Two yokes with wafer combs hang over a conveyor belt from this cantilever. Datum: x 0 at its rear face, z 0 at its underside, y 0 in its middle; mm.

1. Carriage plate behind it: upright groove 40.1 wide and 2 deep, z -25.5 to 53.5, with M5 threads at y ±14, z 17 and 42. More screws may come through the plate from behind.
2. Yokes, 8 thick, stand at x 40.5 and 225.2 for 156 mm wafers. For 125 mm ones each slides 15.5 toward the other. Both positions must be found without measuring.
3. Each yoke has a notch 40.06 wide and 8 high that keeps it square, and an M5 clamp screw from above with a 15 mm washer.
4. If the outer yoke lands on an obstacle, it pushes up with 360 N, for an instant 575 N. Nothing may stay bent.
5. Make 200 a year.

An obstacle under the outer yoke sizes this arm; the wafers weigh almost nothing. It is milled from 6061-T6 flat bar, which yields at about 240 MPa, and anodised.

- **Slots, 5.5 x 20.6:** their ends stop the clamp screws at the two wafer sizes.
- **Rib, 15 wide and 7 high on an 8 thick base:** the inner slot is the weakest section, 184.5 from the load. With 499 mm³ it sees 575 x 184.5 / 499 = 213 MPa. The base alone has 368 mm³ and would see 288. The rib's top also carries the 15 mm washers.
- **Foot, 8 thick and 48.5 high:** held only by the four M5 screws, it would see 360 x 221 / 309 mm³ = 257 MPa at the lower holes. Three M4 threads in the heel, 4 above the underside, take screws from behind the plate.
- **Flanks:** 40 apart, each held to ±0.012, because the yokes' notches square themselves on them.

The part in build123d (millimetres):

```python
"""Arm."""

from build123d import *

PITCH = {2: 0.4, 3: 0.5, 4: 0.7, 5: 0.8, 6: 1}
CLEAR = {2: 2.2, 3: 3.4, 4: 4.5, 5: 5.5, 6: 6.6}
TAP_DEEP = {3: 7.5, 4: 10, 5: 12}  # blind threads
CARRIAGE_X = 46.5
CARRIAGE_T = 8
CARRIAGE_FRONT = CARRIAGE_X + CARRIAGE_T
ARM_GROOVE, ARM_PLAY = 2, 0.1
ARM_X, ARM_END = CARRIAGE_FRONT - ARM_GROOVE, 310
ARM_W = 40
ARM_T = 8
RIB_W, RIB_H, RIB_NOSE = 15, 7, 5
ARM_FOOT_T, ARM_FOOT_H = 8, 48.5
ARM_HOLES = [(y, z) for y in (-14, 14) for z in (17, 42)]
HEEL_HOLES = [(y, ARM_T / 2) for y in (-13, 0, 13)]
HEEL_TAP = 10.5
WAFER, SMALL_WAFER, WAFER_PLAY = 156, 125, 0.85
RIDGE_H = 9.5
YOKE_T = 8
INNER_YOKE_X = 93
OUTER_YOKE_X = INNER_YOKE_X + YOKE_T + WAFER + 2 * (WAFER_PLAY + RIDGE_H)
YOKE_TRAVEL = (WAFER - SMALL_WAFER) / 2
ARM_SLOTS = [INNER_YOKE_X + YOKE_TRAVEL / 2 - ARM_X, OUTER_YOKE_X - YOKE_TRAVEL / 2 - ARM_X]
ARM_SLOT_L = YOKE_TRAVEL + 5 + ARM_PLAY  # for an M5 screw
FRONT = (1, 0, 0)
BACK = (-1, 0, 0)
BELOW = (Align.CENTER, Align.CENTER, Align.MAX)


def facing(point, way):
    """A place at the point, with its z along the way."""
    return Location(Plane(origin=point, z_dir=way))


def on_x(x, points, way=FRONT, z=0):
    return [facing((x, u, z + v), way) for u, v in points]


def span(u0, u1, v0, v1, radius=0, mode=Mode.ADD):
    """A rectangle between two corners, in the sketch that is open."""
    with Locations(((u0 + u1) / 2, (v0 + v1) / 2)):
        if radius:
            RectangleRounded(abs(u1 - u0), abs(v1 - v0), radius, mode=mode)
        else:
            Rectangle(abs(u1 - u0), abs(v1 - v0), mode=mode)


def bore(places, d, depth):
    with Locations(*places):
        Cylinder(d / 2, depth, align=BELOW, mode=Mode.SUBTRACT)


def tap(places, d, depth=None, core=None):
    """Blind threads, drilled three pitches deeper, or as deep as core says."""
    depth = depth or TAP_DEEP[d]
    bore(places, d, depth)
    bore(places, d - PITCH[d], core or depth + 3 * PITCH[d])


length, top = ARM_END - ARM_X, ARM_T + RIB_H
with BuildPart() as arm:
    with BuildSketch(Plane.XZ):
        span(0, length, 0, ARM_T)
        span(0, ARM_FOOT_T, 0, ARM_FOOT_H)
    extrude(amount=ARM_W / 2, both=True)
    with BuildSketch(Plane.XZ):  # the rib
        Polygon((ARM_FOOT_T, ARM_T), (length, ARM_T), (length, top - RIB_NOSE), (length - RIB_NOSE, top), (ARM_FOOT_T, top), align=None)
    extrude(amount=RIB_W / 2, both=True)
    with BuildSketch():  # the slots' ends set the two wafer sizes
        with Locations(*[(x, 0) for x in ARM_SLOTS]):
            SlotOverall(ARM_SLOT_L, CLEAR[5])
    extrude(amount=top, mode=Mode.SUBTRACT)
    bore(on_x(ARM_FOOT_T, ARM_HOLES), CLEAR[5], ARM_FOOT_T)
    tap(on_x(0, HEEL_HOLES, BACK), 4, HEEL_TAP)

result = arm.part
```
